Customers bolt their grippers to this piece, at the lower end of a robot's hollow tool shaft. The tool side must have these features of ISO 9409-1-63-4-M6: four M6 threads on a 63 circle, a 40 H7 recess 6 deep, and a 6 H7 pin hole. Heights are from the tool face. The shaft is 20 mm across with a 14 mm bore, ends at 10, and has a flat 1 mm deep from 14 to 42. Four ball tracks, 2.6 wide and 0.7 deep, run along its whole length, the nearest at 45° to each side of the flat. A stop collar on the shaft begins at 54. The joint passes 8 N m of torque and up to 460 N along the shaft, carries 5 kg, and must come off and go back at the same angle. Wires or air may pass through the shaft. Make 500 a year; keep it light, as it moves with the load.

Gripping a ground shaft without marking it calls for a clamp, but a clamp that closes would also bend the tool face. The shape keeps the two apart.

- The piece is turned from 6061 and anodised: a plate 76 across (the standard's rim is 80, so tools centre in the recess) and 10 thick, with a 48 mm hub up to 52, which stays 2 mm under the collar.
- The hub is slit on one side, 1.6 mm wide, by a 63 mm saw that runs out 1 mm above the plate. A cross cut at 24 frees the upper part to close.
- The saw stops with its centre 36 from the axis and 42.5 up. A 22 mm collar on its arbor then clears the hub by 1 mm, and the slit meets the cross cut. A 40 mm saw would run with its centre 29 from the axis, 5 mm off the hub, and has a 10 mm bore, so the collar of its arbor would strike the hub.
- Two M5 screws at 32 and 45 close it. At some 10 kN each they hold far more than 8 N m.
- An M5 set screw at 18 bears on the shaft's flat and restores the angle.
- The shaft seats on a 4 mm ledge with a 14 mm hole, so its bore stays open to the tool.
- The M6 threads run through the full 10 mm.

The part in build123d (millimetres):

```python
"""Tool flange."""

import math
from typing import NamedTuple
from build123d import *

UP = (0, 0, 1)
PITCH = {3: 0.5, 4: 0.7, 5: 0.8, 6: 1, 8: 1.25, 32: 1.5, 36: 1.5}  # ISO coarse threads; 32 and 36 are fine threads, not used here
CLEAR = {3: 3.4, 4: 4.5, 5: 5.5, 6: 6.6, 8: 9}  # ISO 273 medium
LEAD_IN = 0.5


class Holes(NamedTuple):
    """Like holes that start at the points and run along way. kind: through, blind, tapped, tapped through or reamed."""
    name: str
    at: list
    way: tuple
    d: float
    depth: float
    kind: str = "through"
    counterbore: tuple = ()  # diameter, depth
    countersink: float = 0


def polar(r, angle):
    return r * math.cos(math.radians(angle)), r * math.sin(math.radians(angle))


def circle_of(count, d, z, first=0.0, x=0.0):
    return [(x + u, v, z) for u, v in (polar(d / 2, first + 360 * k / count) for k in range(count))]


QUILL_D = 20
QUILL_BORE = 14
SLIT = 1.6
TOOL_D = 76
TOOL_T = 10
TOOL_HUB = 48
TOOL_H = 52
TOOL_FLOOR = 10
TOOL_CIRCLE, TOOL_RECESS, TOOL_PIN = 63, (40, 6), (6, 7)  # ISO 9409-1-63-4-M6: centring recess and pin hole H7, with their depths
TOOL_SCREW, TOOL_SCREW_Z, TOOL_SET_Z = (16, 8), (32, 45), 18
TOOL_CUT_Z, TOOL_SAW, TOOL_SAW_END = 24, 63, (36, 42.5)  # a cross cut frees the clamp from the tool face; the slit runs out with its saw, whose 22 mm collar clears the hub


def clamp_holes(d, screw, sunk, place, heights):
    """Screws across the slit of a round clamp: sunk on the near side, tapped on the far one."""
    x, seat = place
    return [Holes("clamp screws", [(x, d / 2, z) for z in heights], (0, -1, 0), CLEAR[screw], d / 2, "blind", (sunk, d / 2 - seat)),
            Holes("clamp threads", [(x, 0, z) for z in heights], (0, -1, 0), screw, math.sqrt((d / 2) ** 2 - (x - screw / 2) ** 2), "tapped through")]


TOOL_HOLES = [
    *clamp_holes(TOOL_HUB, 5, 9, TOOL_SCREW, TOOL_SCREW_Z),
    Holes("tool screws", circle_of(4, TOOL_CIRCLE, 0, 45), UP, 6, TOOL_T, "tapped through"),
    Holes("tool pin", [(0, TOOL_CIRCLE / 2, 0)], UP, *TOOL_PIN, "reamed"),
    Holes("set screw", [(-TOOL_HUB / 2, 0, TOOL_SET_Z)], (1, 0, 0), 5, (TOOL_HUB - QUILL_D) / 2 + 0.5, "tapped through")]
TOOL_FLANGE = [(TOOL_RECESS[0], 0, LEAD_IN), (TOOL_D, 0, LEAD_IN), (TOOL_D, TOOL_T, LEAD_IN), (TOOL_HUB, TOOL_T), (TOOL_HUB, TOOL_H, 1), (QUILL_D, TOOL_H, LEAD_IN),
               (QUILL_D, TOOL_FLOOR), (QUILL_BORE, TOOL_FLOOR), (QUILL_BORE, TOOL_RECESS[1]), TOOL_RECESS]


def corners(profile):
    """A turned profile as radius and height, with its chamfers worked out."""
    points, out = [Vector(p[0] / 2, p[1]) for p in profile], []
    for k, p in enumerate(profile):
        if len(p) > 2 and p[2]:
            out += [points[k] + (points[j % len(points)] - points[k]).normalized() * p[2] for j in (k - 1, k + 1)]
        else:
            out.append(points[k])
    return [(p.X, p.Y) for p in out]


def section(profile):
    with BuildSketch(Plane.XZ) as half:
        with BuildLine():
            Polyline(*corners(profile), close=True)
        make_face()
    return half.sketch


def drill_depth(holes):
    """Diameter of the drill, and how deep its full diameter goes in a blind hole."""
    if holes.kind.startswith("tapped"):
        return holes.d - PITCH[holes.d], holes.depth + 3 * PITCH[holes.d]
    return (holes.d - 0.2, holes.depth + 1) if holes.kind == "reamed" else (holes.d, holes.depth)


def drilling(holes):
    """What one of these holes takes away, downward from z = 0."""
    profile = [(0, 0), (holes.d, 0)]
    if holes.counterbore:
        profile = [(0, 0), (holes.counterbore[0], 0), (holes.counterbore[0], -holes.counterbore[1]), (holes.d, -holes.counterbore[1])]
    if holes.countersink:
        profile = [(0, 0), (holes.countersink, 0), (holes.d, (holes.d - holes.countersink) / 2)]
    profile.append((holes.d, -holes.depth))
    if holes.kind.endswith("through"):
        profile.append((0, -holes.depth))
    else:
        d, depth = drill_depth(holes)
        profile += [(d, -holes.depth), (d, -depth)] * (d < holes.d) + [(0, -depth - d / 2 / math.tan(math.radians(70)))]
    with BuildPart() as hole:
        revolve(section(profile), Axis.Z)
    return hole.part


def drill(*sets):
    """Cuts these holes into the part that is being built."""
    for holes in sets:
        one = drilling(holes)
        add([Plane(at, z_dir=-Vector(holes.way)).location * one for at in holes.at], mode=Mode.SUBTRACT)


def oblong(xs, half, z=0.0, radius=0.0):
    """A rectangle from x to x, symmetric in y."""
    with BuildSketch(Plane.XY.offset(z)) as outline:
        with Locations((sum(xs) / 2, 0)):
            Rectangle(xs[1] - xs[0], 2 * half)
        if radius:
            fillet(outline.vertices(), radius)
    return outline.sketch


with BuildPart() as flange:
    revolve(section(TOOL_FLANGE), Axis.Z)
    extrude(oblong((0, TOOL_HUB), TOOL_HUB, TOOL_CUT_Z), SLIT, UP, mode=Mode.SUBTRACT)
    with BuildSketch(Plane.XZ):
        SlotCenterPoint((TOOL_SAW_END[0], 2 * TOOL_H), TOOL_SAW_END, TOOL_SAW)  # from well above the hub, as a slot must be longer than wide
    extrude(amount=SLIT / 2, both=True, mode=Mode.SUBTRACT)
    drill(*TOOL_HOLES)

result = flange.part
```
